- Carries the three digit rings of a pipette's volume counter; light loads, a few newtons along the axis.
- Datum: the lowest ring's underside. Rings follow at 7.3 mm steps. Their bores taper in one line, from 10.0 mm at the datum to 9.7 mm at 17 mm.
- A hexagonal spindle, 6.9 mm over corners, slides up and down through the centre.
- Below, a fixed adapter's flat top, 18.4 mm across, supports the part at -9.6 mm.
- On that adapter a swivel joint turns: a 16 mm washer, and a neck that reaches -2.9 mm.
- Handle bore: 18.7 mm at the adapter, 18.5 mm at the datum. There it steps in to 16.8 mm between two flats.
- A window's tongue, 3 mm wide, reaches in to 8 mm from the axis between -2.8 and -1.6 mm. It must keep the counter from falling out when the adapter is off.
- Steam at 121 °C. 20,000 per year.

The rings need a post, and the swivel joint beneath needs a roof. One stepped cup does both: a skirt stands on the adapter around the joint, a floor closes it, and a hollow post rises through the rings.

The post is 9.9 mm across at the datum with 0.6° of draft, so it leaves the mould and gives the rings 0.06 mm of play all the way up. Its bore is never under 7.5 mm, clear of the spindle. The skirt is at least 16.4 mm inside, clear of the washer, and about 1 mm thick. The floor's underside, at -1.3 mm, stays 1.6 mm above the neck.

A slot 3.5 mm wide takes the window's tongue. PP-GF30 is stiff enough for these walls and bears steam. The gate sits on a flat 0.5 mm inside the outer radius, so that its stub can't touch the bore. The skirt is left open there, where the flat would make it thin.

The model, in CadQuery:

```python
"""Counter base."""

from math import radians, tan
import cadquery as cq

DRAFT = 0.6
GATE_SINK = 0.5  # room for a gate's vestige
ADAPTER_TOP = 115.8
COUNTER_Z = 125.4
RING_PITCH = 7.3
UNITS_Z = COUNTER_Z + 2 * RING_PITCH
POST_R = 4.95
POST_TOP = UNITS_Z + 2.4
BASE_R = 9.18
BASE_FLAT = BASE_R - GATE_SINK


def turned(*points):
    """A solid of revolution through (radius, height) points."""
    return cq.Workplane("XZ").polyline(points).close().revolve(360, (0, 0, 0), (0, 1, 0))


def block(x, y, z):
    """A box between two limits on each axis; a single number stands for minus and plus."""
    spans = [sorted(v) if isinstance(v, tuple) else (-v, v) for v in (x, y, z)]
    size = [b - a for a, b in spans]
    return cq.Workplane("XY").box(*size, centered=False).translate(tuple(a for a, _ in spans))


def window_tongue(gap=0):
    """Keeps the counter in the handle while the adapter is off"""
    return block(1.5 + gap, (8 - 3 * gap, 10.8), (COUNTER_Z - 2.8 - gap, COUNTER_Z - 1.6 + gap))


def post(z0, z1, play=0):
    """The drafted post that the rings turn on, between two heights above its foot."""
    return turned((0, z0), *[(POST_R + play - z * tan(radians(DRAFT)), z) for z in (z0, z1)], (0, z1))


def skirt_gap(top, length=4):
    """Opens the counter base's skirt where the gate's flat would leave it thin"""
    foot = ADAPTER_TOP - COUNTER_Z
    half_top = 4 - (top - foot) / tan(radians(85))
    return (
        cq.Workplane("YZ")
        .workplane(offset=6)
        .polyline([(-4, foot), (4, foot), (half_top, top), (-half_top, top)])
        .close()
        .extrude(length)
    )


foot, top = ADAPTER_TOP - COUNTER_Z, POST_TOP - COUNTER_Z
base = (
    turned((0, foot), (9.27, foot), (BASE_R, -0.25), (8, -0.25), (7.9, 0), (0, 0))
    .union(post(0, top))
    .cut(turned((0, foot), (8.3, foot), (8.2, -1.3), (3.95, -1.3), (3.75, top), (0, top)))
    .cut(block((BASE_FLAT, 12), 12, 20))  # flat for the gate
    .cut(skirt_gap(-1.3))
    .cut(window_tongue(0.25).translate((0, 0, -COUNTER_Z)))
)

result = base
```
